In a robot arm, a small pulley stands still on the elbow's post while the outer link turns round it. Its belt keeps the hand pointing straight ahead. The hand's heading must be set at assembly, to any angle.

Heights are from the post's shoulder, a ring face 8 to 11 mm across:

- Post: plain 8 mm seat, then an M8 × 0.75 thread from 4.1 to 8.8 mm. Its nut is 4 mm high and 13 mm across flats.
- Belt: 3 mm GT pitch, 6 mm wide, middle at 8.3 mm; 29 teeth.
- Above: a vacuum joint, its underside at 12.1 mm, with a 9.4 mm boss that reaches down to 9.3 mm.
- The pulley must hold 2 Nm, from a sideways knock on the hand.
- 300 a year.

Nut, vacuum boss and belt all want the same height, so the pulley is a cup. Its web is 4.5 mm thick and clamped at the bottom. A 20 mm recess above takes the nut, a socket and the boss. The rim ends 11.8 mm up, 0.3 mm below the joint.

A key or pin would fix the heading in steps. The bore is instead a plain 8.02 mm, reamed to slide on the post, and friction does the holding. With 2.5 kN from the nut, which is locked on its thread, a friction value of 0.15 and two faces at about 5 mm radius, it holds 3.7 Nm against 2 Nm.

It is turned from 6061 and the grooves are milled. The toothed face is 7 mm wide for the 6 mm belt. Between the tooth roots and the recess, 2.3 mm of wall remains. The foot below is 30 mm across and keeps the belt from slipping down.

The part in build123d (millimetres):

```python
"""Elbow pulley."""

import math
from build123d import *

PIN_FIT = 0.02  # the bore is reamed this much over the post's seat, so that it slides on
BELT_PITCH = 3
CORD = {3: 0.38, 5: 0.57}
GROOVE_DEEP, GROOVE_R, TIP_R, FLANK = 0.385, 0.285, 0.085, 16  # the GT groove in pitches, and the flare of its flanks
SMALL_TEETH = 29
WRIST_FACE = 7
ELBOW_PULLEY_WEB = 4.5


def slab(sketch, z0, z1, mode=Mode.ADD, plane=Plane.XY):
    extrude(plane.offset(z0) * sketch, z1 - z0, dir=plane.z_dir, mode=mode)


def pocket(sketch, z0, z1, plane=Plane.XY):
    slab(sketch, z0, z1, Mode.SUBTRACT, plane)


def outline(*corners):
    """A sketch through corners (x, y) or (x, y, radius)."""
    with BuildSketch(mode=Mode.PRIVATE) as s:
        with BuildLine():
            Polyline(*[c[:2] for c in corners], close=True)
        make_face()
        for x, y, r in (c for c in corners if len(c) == 3):
            fillet(s.vertices().sort_by_distance((x, y, 0))[0], r)
    return s.sketch


def turned(*steps, arc=360, start=0):
    """A revolve about Z through (diameter, z) or (diameter, z, chamfer)."""
    corners, points = [Vector(s[0] / 2, s[1]) for s in steps], []
    for k, (step, c) in enumerate(zip(steps, corners)):
        beside = corners[k - 1], corners[(k + 1) % len(steps)]
        points += [c + (b - c).normalized() * step[2] for b in beside] if len(step) == 3 else [c]
    revolve(Rot(0, 0, start) * (Plane.XZ * outline(*[(p.X, p.Y) for p in points])), Axis.Z, arc)


def pitch_r(teeth, pitch=BELT_PITCH):
    return teeth * pitch / 2 / math.pi


def tip_d(teeth, pitch=BELT_PITCH):
    return round(2 * (pitch_r(teeth, pitch) - CORD[pitch]), 2)


def groove(teeth, pitch=BELT_PITCH):
    """One GT groove on +X: a round root, flared flanks and rounded tips."""
    r, half, lean = tip_d(teeth, pitch) / 2, 0.44 * pitch, math.radians(FLANK)
    land, apex = math.sqrt(r ** 2 - (0.38 * pitch) ** 2) + 0.01, r - pitch * (GROOVE_DEEP - GROOVE_R + GROOVE_R / math.sin(lean))
    mouth = (land - apex) * math.tan(lean)
    return outline((r + 1, half), (land, half), (land, mouth, TIP_R * pitch), (apex, 0, GROOVE_R * pitch), (land, -mouth, TIP_R * pitch), (land, -half), (r + 1, -half))


def grooves(teeth, z0, z1, pitch=BELT_PITCH, start=0):
    one = groove(teeth, pitch)
    with BuildSketch(mode=Mode.PRIVATE) as s:
        with PolarLocations(0, teeth, start):
            add(one)
    pocket(s.sketch, z0, z1)


low, top, tip = 4.8, 4.8 + WRIST_FACE, tip_d(SMALL_TEETH)
with BuildPart() as p:
    turned((8 + PIN_FIT, 0), (30, 0), (30, low), (tip, low), (tip, top), (20, top, 0.3), (20, ELBOW_PULLEY_WEB), (8 + PIN_FIT, ELBOW_PULLEY_WEB))
    grooves(SMALL_TEETH, low, top)

result = p.part
```
